Each of two air cleaners in a hospital robot draws room air up a pipe into a fan. I need the piece that joins pipe to fan; that makes 800 a year.

Datum is the fan's axis on its underside. The fan is 80 mm square and 38 mm deep, with four holes at ±35.75 mm both ways. Long M4 screws come from below, through your piece and the fan, into threads in the plate above. They are socket heads, 7 mm across.

The pipe is ABS, 75 mm outside and 71 mm inside, and weighs about 110 g. It leans 3° and its top is cut level, centred on the fan's axis. Its lower end rests on a foam seal. Air must not leak in at the joint, and nothing may narrow the pipe's bore. The air is indoor air at room temperature.

The joint needs a flat face for the fan and a flat face for the pipe, so a plain plate does both. It is routed from 3 mm ABS, the pipe's own material, so that one solvent bond seals and holds it. A laser would melt the edges and give off hydrogen cyanide.

The opening is 71 mm, equal to the pipe's bore. The pipe's 2 mm wall therefore lands wholly on the plate, with some 460 mm² of bond for a pipe that weighs about 1.1 N.

The plate is 84 mm square, which covers the fan's 80 mm frame by 2 mm all round. Its four 4.5 mm holes lie 6.25 mm from the edges, so the 7 mm screw heads bear fully. The heads sit about 9.5 mm clear of the pipe, which leaves them open to a key from below. The corners have a 6 mm radius.

CAD program (FreeCAD, mm):

```python
"""Intake flange. z = 0 is its underside, where the pipe is bonded; the fan's underside, the brief's datum, is at z = 3."""

import FreeCAD as App
import Part
from FreeCAD import Vector


def corners(x, y):
    return [(-x, -y), (x, -y), (x, y), (-x, y)]


CLEAR = {3: 3.4, 4: 4.5, 5: 5.5, 6: 6.6, 8: 9, 10: 11}
FAN_HOLES = corners(35.75, 35.75)
PIPE_D = 75
PIPE_WALL = 2
PIPE_FLANGE_W = 84
PIPE_FLANGE_T = 3


def holes(diameter, spots=((0, 0),)):
    """Cutters for through holes at spots."""
    return [Part.makeCylinder(diameter / 2, PIPE_FLANGE_T + 2, Vector(x, y, -1)) for x, y in spots]


flange = Part.makeBox(PIPE_FLANGE_W, PIPE_FLANGE_W, PIPE_FLANGE_T, Vector(-PIPE_FLANGE_W / 2, -PIPE_FLANGE_W / 2, 0))
upright = [e for e in flange.Edges if abs(e.CenterOfMass.z - PIPE_FLANGE_T / 2) < 1e-6]
flange = flange.makeFillet(6, upright)
flange = flange.cut(holes(PIPE_D - 2 * PIPE_WALL) + holes(CLEAR[4], FAN_HOLES))

result = flange
Part.show(result)
```
